Datum: the vertical axis of the work under a weld head; heights are from the deck, "out" is away from the dial's centre.

- The part joins the weld head to its column. Five a year.
- Column: front face 120 mm out, 60 mm wide, with M6 screws 11 mm either side of the middle, 235 and 345 mm up.
- Two guide rails, 15 mm either side of the middle: backs 36 mm out, from 200 to 320 mm up, M3 screws every 25 mm from 210.
- Cylinder plate on top, 370 mm up: M5 screws 11 mm either side, 58 and 102 mm out.
- Camera bracket: right-hand face, 30 mm from the middle; M5 screws 65 and 95 mm out, 304 mm up.
- The cylinder pushes with up to 160 N on the datum axis, and the plate pulls up as hard.
- Dial and work turn below, up to 145 mm high.

The column has to stand outside the dial, while the rails must run close to the work. One solid block bridges the 84 mm between them. It is 60 mm wide like the column and 170 mm high, and ends level with the rails' lower ends, 55 mm above the work.

The cylinder's 160 N act 120 mm in front of the column and tilt the block with 19 N m. Even if the two lower M6 screws took all of it, 135 mm below the top edge, they would share 140 N. A bracket of plates would also be strong enough, but its joints would have to be squared up. Here both rails lie on one milled face and stay parallel.

It is milled from 6061-T6 and tapped on four sides: M6 for the column, ten M3 for the rails, M5 for cylinder plate and camera. All the holes are blind, and none meets another.

The model, in CadQuery:

```python
"""Head block."""

import cadquery as cq


def pair(v):
    return (-v, v)


def grid(xs, ys):
    return [(x, y) for x in xs for y in ys]


def row(centre, pitch, count):
    return [centre + pitch * (k - (count - 1) / 2) for k in range(count)]


PITCH = {3: 0.5, 5: 0.8, 6: 1}  # ISO metric coarse
GUIDE_12 = dict(pitch=25)  # miniature rail 12, long carriage
WELD_COLUMN, WELD_COLUMN_Y, WELD_TOP = (60, 40), 140, 370
WELD_FACE, WELD_BLOCK_W, WELD_BLOCK_Z = 36, 60, 200
WELD_BLOCK_SPOTS = grid((235, 345), pair(11))  # z, x
WELD_RAIL_Z = 260
WELD_RAIL_L = 120
CYLINDER_PLATE_SPOTS = grid(pair(11), (58, 102))
RAM_X = 15
CAMERA_BRACKET_Z, CAMERA_BRACKET_HOLES = (280, 328), (65, 95)


def tap(body, face, spots, m, depth):
    """A blind thread, with its tap drill three pitches deeper."""
    body = body.copyWorkplane(face).pushPoints(spots).hole(m, depth)
    drill = round(m - PITCH[m] + 0.01, 1)
    return body.copyWorkplane(face).pushPoints(spots).hole(drill, depth + 3 * PITCH[m])


def rail_holes(guide, length, centre=0):
    return row(centre, guide["pitch"], int((length - 12) // guide["pitch"]) + 1)


back = WELD_COLUMN_Y - WELD_COLUMN[1] / 2
back_face = cq.Workplane("ZX", origin=(0, back, 0))
rail_face = cq.Workplane("XZ", origin=(0, WELD_FACE, 0))
top_face = cq.Workplane("XY", origin=(0, 0, WELD_TOP))
side_face = cq.Workplane("YZ", origin=(WELD_BLOCK_W / 2, 0, 0))

head = cq.Workplane("XY", origin=(0, WELD_FACE, WELD_BLOCK_Z)).box(
    WELD_BLOCK_W, back - WELD_FACE, WELD_TOP - WELD_BLOCK_Z, centered=(True, False, False)
)
head = tap(head, back_face, WELD_BLOCK_SPOTS, 6, 14)
head = tap(head, rail_face, grid(pair(RAM_X), rail_holes(GUIDE_12, WELD_RAIL_L, WELD_RAIL_Z)), 3, 8)
head = tap(head, top_face, CYLINDER_PLATE_SPOTS, 5, 11)
head = tap(head, side_face, grid(CAMERA_BRACKET_HOLES, (sum(CAMERA_BRACKET_Z) / 2,)), 5, 10)

result = head
```
